A planet gear for the last stage of a small robot joint's reducer, where shocks from falls arrive first.

- Three planets sit on a carrier, 8.1 mm from its axis.
- Each meshes with a 27-tooth sun and an 81-tooth ring, module 0.3, 20° pressure angle.
- A bronze bush of 4.02 mm outside diameter and 3.3 mm length is pressed into it and turns with it on the carrier's 2.5 mm pin. The bush must stand out at both faces so that the gear rubs on nothing.
- The carrier gives 5 N·m at its peak, in both directions, and turns at up to 150 rpm.
- Little free play is wanted at the joint. Grease lubrication.
- 36,000 a year.

At 5 N·m each planet pin carries 5 / (3 × 0.0081) = 206 N, half from the sun and half from the ring. So a tooth sees 103 N, first on one flank and then on the other.

The centre distance asks for 27 teeth. I make the gear 3 mm wide, which leaves the bush 0.15 mm proud at each face. Bending at the root is then about 103 / (3 × 0.3 × 0.35) = 330 MPa if the planets share evenly. That reversing stress and the wear call for 16MnCr5, hobbed and case-hardened. The case must be thin, because a tooth is only 0.46 mm thick at its pitch line and needs a tough core.

The 4 mm bore is 0.02 under the bush, for a press fit, and leaves 1.7 mm of steel below the teeth. Each tooth is thinned by 0.008 mm for backlash; more would add to the joint's play.

CAD program (build123d, mm):

```python
"""Small output planet."""

import math
from types import SimpleNamespace
from build123d import *

STAGE_RATIO = 4
RATIO = STAGE_RATIO ** 2
EFFICIENCY = 0.88  # each stage loses 2 % in its teeth and 4 % in its bushes
BACKLASH = 0.008  # off each gear; the gears are graded into sets and run in. With the bushes' play it leaves 14 minutes of arc at the reducer's output
FACE_GAP = 0.5  # the housing's nose stands back from the output face
LIP = 1.0
CROSS_ROLLER_W, CARRIER_COLLAR = 5, 0.8
BUSH_PROUD, END_PLAY, WASHER_T = 0.15, 0.05, 0.2  # a planet's bush stands out of both its faces, so the teeth rub on nothing
WINDING, WINDING_GAP = 2.0, 0.4  # end windings
WEB = 1.0
RECESS = 2.6  # room for chips and encoders under the driver board
BOARD_T = 1.0
PLUG_ROOM = 3.8
MAGNET_T, MAGNET_GAP = 1.2, 0.4  # to the board, and to the code wheel
SHIELD_LIP = 0.5  # behind a rotor bearing


def stage(width, pin, press, bush, z):
    """A planetary stage whose carrier's face is at z: its planets' width, pins and bushes.
    The pins are needle rollers, true to 0.002 and never longer than their size; their holes are reamed smaller by press."""
    length = width + 2 * BUSH_PROUD
    return SimpleNamespace(width=width, pin=pin, hole=pin[0] - press, bush=bush, length=length, z=z, planet_z=z + END_PLAY + BUSH_PROUD, end=z + length + 2 * END_PLAY)


def drive_size(**sizes):
    """A module's sizes, with the stations along its axis worked out from them."""
    m = SimpleNamespace(**sizes)
    m.ring_teeth = (STAGE_RATIO - 1) * m.teeth
    m.ring_module = m.module + m.closure / m.ring_teeth
    m.orbit = m.module * m.teeth
    m.mount_z = FACE_GAP + m.plate
    m.bearing_z = FACE_GAP + LIP
    m.ring_z = m.bearing_z + CROSS_ROLLER_W
    m.output = stage(*m.output, m.ring_z + CARRIER_COLLAR)
    m.input = stage(*m.input, m.output.end + m.disc)
    m.output.pin_z, m.input.pin_z = m.output.end - 2 * END_PLAY - m.output.pin[1], m.output.end
    m.front_z = m.input.end + WASHER_T
    m.stack_z = m.front_z + WEB + WINDING_GAP + WINDING
    m.rear_z = m.stack_z + m.stack + WINDING + WINDING_GAP
    m.board_z = m.rear_z + WEB + RECESS
    m.cover_z = m.board_z + BOARD_T
    m.length = m.cover_z + PLUG_ROOM + WEB
    m.boss = SHIELD_LIP + m.rotor_bearing[2]
    m.shield_d = m.stator - 1
    m.rear_d = m.stator + 1
    m.board_d = m.rear_d - 0.6
    m.cover_r = m.rear_d / 2 - 2.4
    m.phase_r = m.stator / 2 - 3
    m.race = (m.bearing[0] + m.bearing[1]) / 2
    m.lip = m.race + 1
    m.tube_bore, m.spigot, m.tube = m.tube
    m.tube_end = m.board_z - MAGNET_GAP
    m.magnet_z = m.tube_end - MAGNET_T
    m.shaft_end = m.magnet_z - MAGNET_GAP
    m.code_z = m.rear_z + WEB - SHIELD_LIP
    m.seal_z = m.front_z + SUN_SPIGOT
    m.rim_mouth = m.board_d / 2 - 5  # a socket's mouth, from the axis
    m.rated = round(m.motor * RATIO * EFFICIENCY, 1)
    return m


SUN_SPIGOT = 11
SMALL = drive_size(name="Small", d=42, nose=33, plate=3, mount_screw=2, mount_circle=38, out_screw=2.5, out_circle=14.5, pilot=8, dowel_r=8.3,
                   mount_depth=6.5, out_depth=6, bearing=(20, 31),
                   module=0.3, teeth=27, ring=32, closure=0.02, output=(3, (2.5, 9.8), 0.02, 4), input=(1.7, (2.5, 4.8), 0.02, 4), disc=2.8, washer=(13, 19), hub=7.2, sun_bore=5.7,
                   stator=38, stack=10, air=25, rotor_bore=19, rotor_bearing=(10, 15, 4), tube=(4.3, 5, 5.4), guide=(4.2, 6.8, 9), magnet=10, code_r=7.95,
                   ways=4, bore_mouth=None, tie_r=10.5, motor=0.175, peak=5)


def polar(radius, angle):
    return (radius * math.cos(math.radians(angle)), radius * math.sin(math.radians(angle)))


def tooth_flanks(module, teeth, inside=False):
    """Root, pitch and tip points of each involute flank, in turn round the wheel."""
    pitch_r = module * teeth / 2
    base_r = pitch_r * math.cos(math.radians(20))
    involute = lambda r: math.tan(a := math.acos(min(base_r / r, 1))) - a
    thick = math.pi * module / 2 + (BACKLASH if inside else -BACKLASH)
    half = lambda r: math.degrees(thick / 2 / pitch_r + involute(pitch_r) - involute(r))
    radii = (pitch_r - module * (0.9 if inside else 1.25), pitch_r, pitch_r + module * (1.25 if inside else 1))
    return [[polar(r, 360 * k / teeth + side * half(r)) for r in radii[::-side]] for k in range(teeth) for side in (-1, 1)]


def gear_face(module, teeth, inside=False):
    flanks = tooth_flanks(module, teeth, inside)
    edges = [edge for a, b in zip(flanks, flanks[1:] + flanks[:1]) for edge in (Edge.make_three_point_arc(*a), Edge.make_line(a[-1], b[0]))]
    return Face(Wire(edges))


m = SMALL
step = SMALL.output
m = m
width = step.width
bore = step.bush

with BuildPart() as gear:
    extrude(gear_face(m.module, m.teeth), width, dir=(0, 0, 1))
    Cylinder(bore / 2, m.length, mode=Mode.SUBTRACT)

result = gear.part
```
